Cables rise through the hollow gear at the foot of a robot. A fixed tube must keep them away from the turning gear and its grease.

- Datum: the gear's stationary output face, looking up.
- Below the datum, the base casting has a seat 70 mm across and 4 mm deep round the axis, with a 50 mm bore under it. The gear's face closes the seat from above. No grease may pass here.
- The gear's bore is 48 mm; its upper part turns round the tube.
- A lip seal of 44 × 55 × 7 mm turns with the column; its lip runs 130 mm above the datum. It is pushed on from above.
- The tube may reach from 20 mm below to 150 mm above the datum.
- Plastic liners of 38 mm outside diameter go in from both ends.
- Motion is ±170° at up to 195°/s.
- 400 a year.

The seal and the liners set both diameters: 44 mm outside and 38 mm inside, a 3 mm wall. That leaves 2 mm all round to the turning gear.

I turn the tube from hollow C45 bar. Bore, seal track and flange are cut in one chucking, so the track runs true to the seat. The lip rubs at only 3.4 rad/s × 22 mm = 75 mm/s, so the track isn't hardened.

A flange of 69.8 mm drops into the seat. Above it is a 65 mm step, round which a 2 mm O-ring lies; the gear's face squeezes it to 1.5 mm. This seals the joint and holds the tube still without screws.

The tube is 148 mm long and ends 138 mm above the datum. Its top tapers by 2.5 mm in diameter over 4.5 mm, so the lip slides on without being cut.

CAD program (build123d, mm):

```python
"""J1 cable tube. z points up, and the datum, the gear's output face, lies at z = 148."""

import math
from collections import namedtuple
from build123d import *

LEAD_IN = 0.5
Reducer = namedtuple("Reducer", "rim flange pcd count screw spigot spigot_length body body_top output output_top ratio")
J1_GEAR = Reducer(222, 44, 204, 16, 8, 180, 20, 180, 48, 160, 69, 32.5)
Seal = namedtuple("Seal", "bore outside width")
J1_SEAL = Seal(44, 55, 7)
SEAL_CONE = (2.5, 4.5)
FACE_GROOVE = 1.5
TUBE_RING = 65
J1_FACE = 217
J1_OUTPUT_Z = J1_FACE - J1_GEAR.output_top
TUBE_BORE, TUBE_FLANGE, TUBE_FLANGE_T, TUBE_Z = 38, 70, 4, (138, 286)


def outline(points, radii=0, plane=Plane.XY):
    """A polygon, with one corner radius or with one for each corner that names it as a third number."""
    with BuildSketch(plane) as sketch:
        Polygon(*[p[:2] for p in points], align=None)
        for p in points:
            if r := p[2] if len(p) > 2 else radii:
                fillet(sketch.vertices().sort_by_distance((p[0], p[1], 0))[0], r)
    return sketch.sketch


def turned(profile, plane=Plane.XY, mode=Mode.ADD):
    """Revolves (radius, height) points about the plane's normal."""
    half = outline(profile, plane=Plane(plane.origin, x_dir=plane.x_dir, z_dir=-plane.y_dir))
    return revolve(half, Axis(plane.origin, plane.z_dir), mode=mode)


def broken(profile, by=LEAD_IN):
    """The profile with a chamfer at each corner that is marked "c"."""
    out = []
    for before, p, after in zip(profile[-1:] + profile[:-1], profile, profile[1:] + profile[:1]):
        out += [tuple(Vector(p[:2]) + (Vector(q[:2]) - Vector(p[:2])).normalized() * by)[:2] for q in (before, after)] if p[2:] == ("c",) else [p[:2]]
    return out


def sleeve(outside, inside):
    """The closed profile of a piece from (diameter, up to) steps, outside and inside; both lists start with the lower end. A third number is the diameter at which a cone begins."""
    def side(steps, sign):
        low, points = steps[0], []
        for k, (d, high, *cone) in enumerate(steps[1:], 1):
            before, after = [steps[i][0] if 0 < i < len(steps) else -sign * math.inf for i in (k - 1, k + 1)]
            if cone:
                points += [(cone[0] / 2, low), (d / 2, high)]
            else:
                after = steps[k + 1][2] if steps[k + 1:] and steps[k + 1][2:] else after
                points += [(d / 2, z, "c") if d and sign * (d - other) > 2 else (d / 2, z) for z, other in ((low, before), (high, after))]
            low = high
        return list(dict.fromkeys(points))
    return broken(side(outside, 1) + side(inside, -1)[::-1])


J1_TUBE_STEPS = ([TUBE_Z[0], (J1_SEAL.bore, J1_OUTPUT_Z - TUBE_FLANGE_T), (TUBE_FLANGE - 0.2, J1_OUTPUT_Z - FACE_GROOVE), (TUBE_RING, J1_OUTPUT_Z - 0.1),
                  (J1_SEAL.bore, TUBE_Z[1] - SEAL_CONE[1]), (J1_SEAL.bore - SEAL_CONE[0], TUBE_Z[1], J1_SEAL.bore)], [TUBE_Z[0], (TUBE_BORE, TUBE_Z[1])])

with BuildPart() as tube:
    turned(sleeve(*J1_TUBE_STEPS))

result = tube.part
```
